The open back of a cart's control column needs a removable closure over its cables; it carries no load. The column's sides are 136 mm apart inside, and their rear edges stand at x = 60 above z = 660, curve out below that on a 600 mm radius to x = 138 at z = 365, then drop straight to the deck at z = 330. Two cross ties offer M4 threads at y = ±45, one on an upright face at x = 58, z = 925, the other at x = 81, z = 494 on a face tilted 16° upward; the head's underside rises rearward at 38° through x = 60, z = 962, a cable grommet, 2 mm high on the deck, begins at x = 141, and the yearly need is 60.

With no load to carry, the cover can be light: 2 mm 5052 aluminium, laser-cut, rolled to the 600 mm curve and bent once near the foot, where the column's edge turns upright.

It sits between the column's sides instead of lapping over them, so the back looks closed and the sides guide it into place. Only its lowest 30 mm stand 2 mm behind their edges, because the sheet runs on straight for 4 mm between the curve and the bend. At 135.2 mm wide it has 0.4 mm of gap at each side, enough for powder coating and a slightly uneven weld. Its upper end stays 0.5 mm below the sloping head, so it never has to be forced in.

Four 4.5 mm holes match the two ties. The lower pair is square to the curved face, so the screw heads sit flat. At the foot the outer face lies at x = 139.8, which clears the grommet by 1.2 mm. The grommet's rim stands 1.5 mm higher than the cover's lower edge, so the foot goes in first, from above, and the top swings in after it.

CAD program (CadQuery, mm):

```python
"""Column cover."""

from math import cos, radians, sin, tan
import cadquery as cq

CLEAR = {2.5: 2.9, 3: 3.4, 4: 4.5, 5: 5.5, 6: 6.6, 8: 9}  # clearance holes
SKIN = 2
DECK_Z = 330
COLUMN_R, COLUMN_BACK, FLARE_Z, FLARE_R, FLARE_ANGLE = 70, 60, 660, 600, 29.5
COLUMN_Z = DECK_Z + 0.5
COLUMN_FOOT_X = COLUMN_BACK + FLARE_R * (1 - cos(radians(FLARE_ANGLE)))
COLUMN_IN = COLUMN_R - SKIN
TIE_Z = 925
TIE_ANGLE = 16
TIE_SCREW_Y = 45
HEAD_AT, HEAD_TILT = (61, 0, 1115), 38
HEAD_D = 120


def around(centre, r, angle):
    """A point of the side view, at a radius and an angle from a centre."""
    return centre[0] + r * cos(radians(angle)), centre[1] + r * sin(radians(angle))


FLARE_KNEE = FLARE_Z - FLARE_R * sin(radians(FLARE_ANGLE))
FLARE_CENTRE = (COLUMN_BACK + FLARE_R, FLARE_Z)


def head_back_z(x):
    return HEAD_AT[2] + (x - HEAD_AT[0]) * tan(radians(HEAD_TILT)) - HEAD_D / cos(radians(HEAD_TILT))


TIE_OUT = cq.Vector(cos(radians(TIE_ANGLE)), 0, sin(radians(TIE_ANGLE)))
TIES = [
    cq.Plane((COLUMN_BACK - SKIN, 0, TIE_Z), (0, 1, 0), (1, 0, 0)),
    cq.Plane(cq.Vector(COLUMN_BACK + FLARE_R, 0, FLARE_Z) - TIE_OUT * (FLARE_R + SKIN), (0, 1, 0), TIE_OUT),
]
TIE_SCREWS = [(-TIE_SCREW_Y, 0), (TIE_SCREW_Y, 0)]

knee = FLARE_KNEE - 4 * cos(radians(FLARE_ANGLE))
foot = COLUMN_FOOT_X + 4 * sin(radians(FLARE_ANGLE))
top = head_back_z(COLUMN_BACK - SKIN) - 0.5

# the bend at the foot: 2 inside, 2 + SKIN outside
bend_in, bend_out = 2, 2 + SKIN
bend = (foot - bend_out, knee - bend_out * tan(radians(FLARE_ANGLE / 2)))

part = (
    cq.Workplane("XZ")
    .moveTo(foot, COLUMN_Z)
    .lineTo(*around(bend, bend_out, 0))
    .threePointArc(around(bend, bend_out, FLARE_ANGLE / 2), around(bend, bend_out, FLARE_ANGLE))
    .lineTo(*around(FLARE_CENTRE, -FLARE_R, FLARE_ANGLE))
    .threePointArc(around(FLARE_CENTRE, -FLARE_R, FLARE_ANGLE / 2), (COLUMN_BACK, FLARE_Z))
    .lineTo(COLUMN_BACK, top)
    .lineTo(COLUMN_BACK - SKIN, top)
    .lineTo(COLUMN_BACK - SKIN, FLARE_Z)
    .threePointArc(
        around(FLARE_CENTRE, -FLARE_R - SKIN, FLARE_ANGLE / 2),
        around(FLARE_CENTRE, -FLARE_R - SKIN, FLARE_ANGLE),
    )
    .lineTo(*around(bend, bend_in, FLARE_ANGLE))
    .threePointArc(around(bend, bend_in, FLARE_ANGLE / 2), around(bend, bend_in, 0))
    .lineTo(foot - SKIN, COLUMN_Z)
    .close()
    .extrude(COLUMN_IN - 0.4, both=True)
)
for plane in TIES:
    screws = cq.Workplane(plane).workplane(offset=-1).pushPoints(TIE_SCREWS).circle(CLEAR[4] / 2).extrude(6)
    part = part.cut(screws)

result = part
```
